- The hollow pivot on the far side of a robot's shoulder joint. The gear on the near side carries the drive.
- Datum: a machined face on the arm's cheek, in a recess 96 across and 9 deep. Inward from it runs an 80 H7 bore, 7 deep. Six M3 threads on an 88 circle.
- The next link holds a ball bearing, 75 x 95 x 10, which lies 9 to 19 inward of the face. Its outer ring is pressed in, so its inner ring must be free to slide.
- The arm is placed over the bearing first; the pivot follows from outside.
- Through the middle pass a motor's end, 38 across with a plug reaching 25 from the axis, and a loose cable trunk 12 thick.
- Radial load up to about 520 N; the joint swings ±120°.
- 1,000 a year.

What passes through the pivot settles its size. A 69 mm bore leaves (69 - 38) / 2 = 15.5 mm beside the motor, enough for the 12 mm trunk to move. Over the plug only 34.5 - 25 = 9.5 mm is left, so the trunk must pass clear of it, a quarter turn round the motor. Under the 75 mm bearing that leaves a 3 mm wall. The load hardly stresses it: 520 N x 7 mm / 11,700 mm³ = 0.3 MPa.

Turning brings the journal and the pilot onto one axis. The pilot is 79.97 mm, for the cheek's bore. The journal is 74.98 mm, so it slides in the bearing. The shoulder between them stops 0.2 mm short of the inner ring, so tolerances cannot preload the bearing sideways.

A flange 95 mm across and 4 mm thick takes six M3 screws from outside, which suits the order of assembly. The bore's edges are broken by 0.8 mm, because cables rub there.

The piece is 6061-T6, drilled in a jig.

The model, in CadQuery:

```python
"""J2 hub."""

import cadquery as cq

CLEAR = {2: 2.4, 2.5: 2.9, 3: 3.4, 4: 4.5, 5: 5.5, 6: 6.6}
PLAY = 0.03  # a pilot or journal is this much under its bore
SLIDE = 0.02  # a hub is this much under its bearing's bore, and floats in it
END_FLOAT = 0.2  # left beside a ball bearing, so that the stack of tolerances cannot preload it
J2_BEARING = (75, 95, 10)  # 6815
J2_HUB_BORE_D = 80
J2_HUB_PCD = 88

edge = 0.8
journal = (J2_BEARING[0] - SLIDE) / 2
pilot = (J2_HUB_BORE_D - PLAY) / 2
flange = 95 / 2
bore = 69 / 2
start, shoulder, thickness = -19, END_FLOAT - 9, 4

# The corners (radius, z), with every proud edge broken
corners = [
    (journal - edge, start),
    (journal, start + edge),
    (journal, shoulder),
    (pilot - edge, shoulder),
    (pilot, shoulder + edge),
    (pilot, 0),
    (flange - edge, 0),
    (flange, edge),
    (flange, thickness - edge),
    (flange - edge, thickness),
    (bore + edge, thickness),
    (bore, thickness - edge),
    (bore, start + edge),
    (bore + edge, start),
]

result = (
    cq.Workplane("XZ")
    .polyline(corners)
    .close()
    .revolve(360, (0, 0, 0), (0, 1, 0))
    # hub screws
    .faces(">Z")
    .workplane(origin=(0, 0, 0))
    .polarArray(J2_HUB_PCD / 2, 0, 360, 6)
    .hole(CLEAR[3])
)
```
